When a drone lands on one side, a single leg pushes up with 980 N, 425 mm from the middle. This piece takes that from the leg socket into the frame's two plates.

Take the middle of its underside as datum; it stands on the lower plate, with x along the aircraft and y toward the legs. The socket hangs under that plate by eight M4 bolts, which come up at (±19, ±8) and (±19, ±37) mm and reach 8 mm above the plate. The upper plate's underside is 56 mm up, and offers two M5 screws from above at (−9, ±32).

Three 4 mm cables cross along x at y = 0, between 21 and 35 mm up. The arm roots, 60 mm wide, run past at ±30° from a point at x = −155. Make 60 a year.

I read this as a nut plate that must also carry a moment: 980 × 0.425 = 417 N m. If the socket rocks on its edge, the farthest bolts see about 1.5 kN each. An 8 mm thick foot gives them 8 mm of M4 thread, and 1,500 N over π × 4 × 8 mm² is 15 MPa.

The foot is 46 × 84 mm with rounded corners, which pass the arm roots. From it a web, 10 mm thick and 76 mm wide, rises to the upper plate. Without the web the lower plate alone would have to bend.

A 44 × 32 mm window lets the cables through and leaves two uprights 16 mm wide. If the upper plate took the whole moment, they would share 7.4 kN sideways and see about 160 MPa, within 6061-T6. Each upright has a 12 mm deep M5 thread in its top. I mill it from one block, so no joint lies between foot and web.

The part in FreeCAD (millimetres):

```python
"""Leg bearer. A foot above the leg socket, and a web up to the upper plate with a window for cables."""

import FreeCAD as App
import Part
from FreeCAD import Vector

PITCH = {3: 0.5, 4: 0.7, 5: 0.8, 6: 1.0, 8: 1.25}
RUN_OUT = 4  # pitches that a blind hole is drilled beyond its thread
ROOT_H = 56
FOOT_W = 46
FOOT_BOLTS = [(x, y) for x in (-19, 19) for y in (8, 37)]
BEARER_L, BEARER_T = 84, 8  # it holds the socket's bolts; its web gives a one-sided landing's moment to both plates as shear
WEB_X, WEB_SIZE, WEB_WINDOW, WEB_WINDOW_Z, WEB_SCREW_Y, WEB_THREAD = -9, (10, 76), (44, 32), 32, 32, 12
BEARER_HOLES = [(x, side * y) for side in (-1, 1) for x, y in FOOT_BOLTS]


def rounded_box(length, width, height, corner, thickness, radius):
    """A box with its four edges across the thickness rounded."""
    box = Part.makeBox(length, width, height, corner)
    return box.makeFillet(radius, [e for e in box.Edges if abs(e.Length - thickness) < 1e-6])


def rod(start, way, diameter, length):
    return Part.makeCylinder(diameter / 2, length, start, way)


def blind_thread(start, way, size, depth):
    return [
        rod(start, way, size, depth),
        rod(start, way, tap_drill(size), depth + RUN_OUT * PITCH[size]),
    ]


def tap_drill(size):
    return round(size - PITCH[size] + 0.01, 1)


foot = rounded_box(FOOT_W, BEARER_L, BEARER_T, Vector(-FOOT_W / 2, -BEARER_L / 2, 0), BEARER_T, 5)
foot = foot.cut([rod(Vector(x, y, 0), Vector(0, 0, 1), 4, BEARER_T) for x, y in BEARER_HOLES])

web_start = WEB_X - WEB_SIZE[0] / 2
web = Part.makeBox(WEB_SIZE[0], WEB_SIZE[1], ROOT_H, Vector(web_start, -WEB_SIZE[1] / 2, 0))
window = rounded_box(
    WEB_SIZE[0], WEB_WINDOW[0], WEB_WINDOW[1],
    Vector(web_start, -WEB_WINDOW[0] / 2, WEB_WINDOW_Z - WEB_WINDOW[1] / 2),
    WEB_SIZE[0], 6,
)
bearer = foot.fuse(web.cut(window)).removeSplitter()

for side in (-1, 1):
    for hole in blind_thread(Vector(WEB_X, side * WEB_SCREW_Y, ROOT_H), Vector(0, 0, -1), 5, WEB_THREAD):
        bearer = bearer.cut(hole)

result = bearer.removeSplitter()
Part.show(result)
```
